Inside a robot joint, a motor drive's six power switches shed about 2 W and need something to carry that heat off; 400 joints a year use it. It lies 6 mm above the circuit board, measured from the joint's axis, on three M3 spacers at radius 37 mm at 60°, 180° and 300°, and a soft thermal pad of 9.6 × 16.8 mm reaches up from the switches at radius 25 mm, 258°. A turning 10 mm wire tube passes through the middle in a clip bush made for a 12 mm hole in 2 mm sheet. A 10 mm solenoid stands through the same plane at radius 17 mm, 120°; plugs and wires come up between 300° and 60°, and the room is 84 mm across.

One flat plate can do both jobs: draw heat from the pad and steady the wire tube. The bush asks for 2 mm sheet, and 5052 aluminium conducts well and laser cuts cleanly.

The pad itself is the main resistance. At 6 W/m K and squeezed to 5 mm, 2 W make 2 × 0.005 / (6 × 0.000161) = 10 K across it. Above it I spread the plate into a wing of 39 mm radius from 180° to 300°, which covers the pad and ties it to two of the spacers, through which heat can reach the housing.

Elsewhere the plate is cut away. A single arm 7.4 mm wide runs to the spacer at 60°, so plugs and wires come up freely beside it. The hub round the bush has a radius of 11.5 mm, which leaves half a millimetre to the solenoid; it can't be wider. The bush hole is reamed, and the plate stays bare.

The part in CadQuery (millimetres):

```python
"""Large heat plate."""

import math
import cadquery as cq

CLEAR = {2.5: 2.9, 3: 3.4, 4: 4.5, 5: 5.5, 6: 6.6, 8: 9, 10: 11}  # ISO 273 medium
PLATE_T = 2
BUSH_D = 12


class JointSize:
    """A joint's frame lies where its axis (Z, toward the cap) meets its port's (X)."""

    def __init__(j, post_r, cap_screw):
        j.post_r = post_r
        j.cap_screw = cap_screw


LARGE = JointSize(post_r=37, cap_screw=(3, 8))


def polar(r, degrees):
    return r * math.cos(math.radians(degrees)), r * math.sin(math.radians(degrees))


def circle_of(d, count, start=0):
    return [polar(d / 2, start + 360 * k / count) for k in range(count)]


def posts_of(j):
    return circle_of(2 * j.post_r, 3, 60)


j = LARGE

plate = cq.Workplane("XY").circle(11.5).extrude(PLATE_T)
for angle in (60, 180, 300):
    arm = (
        cq.Workplane("XY")
        .center(*polar(j.post_r / 2, angle))
        .slot2D(j.post_r + 7.4, 7.4, angle)
        .extrude(PLATE_T)
    )
    plate = plate.union(arm)

# the wing over the power stage
wing = (
    cq.Workplane("XY")
    .lineTo(*polar(j.post_r + 2, 180))
    .threePointArc(polar(j.post_r + 2, 240), polar(j.post_r + 2, 300))
    .close()
    .extrude(PLATE_T)
)

result = (
    plate.union(wing)
    .faces(">Z")
    .workplane(origin=(0, 0, 0))
    .hole(BUSH_D)
    .pushPoints(posts_of(j))
    .hole(CLEAR[j.cap_screw[0]])
)
```
